This is the rear half of a hand-tilted camera head on a small quadcopter, 30,000 a year. It closes the head and completes its pivots. Datum: the tilt axis, which lies in the joint; mm, with the camera level.

- The front half is 15.4 × 11.6 at the joint, with 3.9 corners. It has 1.15 pilot holes, 3.6 deep, at 4.9 across and 2.8 up, and at the diagonally opposite point.
- Bracket pins, 3.0 in diameter, reach in to 6.2 from the middle; the cheeks stand at 8.1.
- A spring washer 5.4 across sits on each pin and needs a height of 0.75.
- Ribs of the bracket stand 5.8 behind the axis, while the head turns through 90°.
- A flat cable 3.5 wide leaves to the rear, just below the axis.

With ribs only 5.8 mm behind the axis, the shape follows from the motion. A square back would have corners 8.2 mm out and would jam. So the back is a half barrel round the tilt axis, which keeps the same distance from the ribs at every angle. A barrel as high as the front half would have a radius of 5.8 mm and no play at all, and would rub on the ribs as the head turns. So the radius is 5.6 mm outside and 4.6 mm inside, which gives 0.2 mm of play and keeps the 1 mm shell. The back is thus 11.2 mm high at the joint, and the front half's edges stand 0.2 mm proud of it above and below. The lower edge comes up to the ribs only at the end of the turn, when the camera looks straight down.

It is moulded in ABS with a 1 mm shell and 1.4 mm side walls. These hold the other halves of the 3.2 mm pivot bores and of the washer pockets, whose seats lie 7.35 mm from the middle. Closing the head traps the pins, so the pivots need no other fastening.

Two 1.4 × 4 mm screws pass through from behind. Their heads sink in 3.0 mm counterbores and sit 1 mm from the joint, so 3 mm of each screw, point included, reaches into the front half's 3.6 mm pilots. Pins in the mould's cavity form the counterbores. A slot 3.6 mm wide lets the cable out.

The model, in CadQuery:

```python
"""Camera back. The origin is on the tilt axis, midway between the sides; x runs along the axis, y points up and z ahead, so the back lies toward -z."""

import cadquery as cq

DRAFT = 1
WALL = 1.0
PLAY = 0.2  # between moulded faces that run or slip
CLEARANCE = 1.6
COUNTERBORE = 3.0
CAMERA_W = 15.4
CAMERA_H = 11.6
CAMERA_CORNER = 3.9
TRUNNION_D = 3.0
CHEEK_IN = 8.1
CAMERA_ROOM = 12.6  # between the side walls, which are thicker to carry the trunnions
TRUNNION_END, WASHER_GAP, WASHER_POCKET = 6.2, 0.75, 5.8
CAMERA_SCREWS = [(4.9, 2.8), (-4.9, -2.8)]  # x, y


def camera_plan(inset=0):
    return (
        cq.Sketch()
        .rect(CAMERA_W - 2 * inset, CAMERA_H - 2 * inset)
        .vertices()
        .fillet(CAMERA_CORNER - inset)
        .reset()
    )


def between_sides(depth):
    return (
        cq.Workplane("XY", origin=(0, 0, 1))
        .rect(CAMERA_ROOM, 2 * CAMERA_H)
        .extrude(-(depth + 1), taper=DRAFT)
    )


def trunnion_seats():
    """Each with a pocket for its spring washer."""
    bore = (
        cq.Workplane("YZ", origin=(TRUNNION_END - PLAY, 0, 0))
        .circle((TRUNNION_D + PLAY) / 2)
        .extrude(CAMERA_W / 2)
    )
    pocket = (
        cq.Workplane("YZ", origin=(CHEEK_IN - WASHER_GAP, 0, 0))
        .circle(WASHER_POCKET / 2)
        .extrude(CAMERA_W / 2)
    )
    return bore.union(pocket).mirror("YZ", union=True)


def camera_barrel(inset=0):
    z0 = 0.5 if inset else 0
    barrel = (
        cq.Workplane("XY", origin=(0, 0, z0))
        .placeSketch(camera_plan(inset))
        .extrude(-(CAMERA_H + z0), taper=DRAFT)
    )
    # runs clear of the bracket's ribs
    return barrel.intersect(
        cq.Workplane("YZ").circle(CAMERA_H / 2 - PLAY - inset).extrude(CAMERA_W, both=True)
    )


def make_camera_back():
    bosses = (
        cq.Workplane("XY", origin=(0, 0, -CAMERA_H))
        .pushPoints(CAMERA_SCREWS)
        .circle((COUNTERBORE + 2.3) / 2)
        .extrude(CAMERA_H + 1, taper=DRAFT)
    )
    room = camera_barrel(WALL).intersect(between_sides(CAMERA_H)).cut(bosses)

    counterbores = (
        cq.Workplane("XY", origin=(0, 0, -CAMERA_H / 2 - 0.5))
        .pushPoints(CAMERA_SCREWS)
        .circle(COUNTERBORE / 2)
        .extrude(CAMERA_H / 2 + 0.5 - WALL, taper=0.5)
    )
    screw_holes = (
        cq.Workplane("XY", origin=(0, 0, -2))
        .pushPoints(CAMERA_SCREWS)
        .circle(CLEARANCE / 2)
        .extrude(3)
    )
    # the flat cable's slot
    slot = (
        cq.Workplane("XY", origin=(0, 0, -CAMERA_H))
        .center(0, -1.6)
        .rect(3.6, 2.0)
        .extrude(CAMERA_H - 3)
    )
    return (
        camera_barrel()
        .cut(room)
        .cut(counterbores)
        .cut(screw_holes)
        .cut(trunnion_seats())
        .cut(slot)
    )


result = make_camera_back()
```
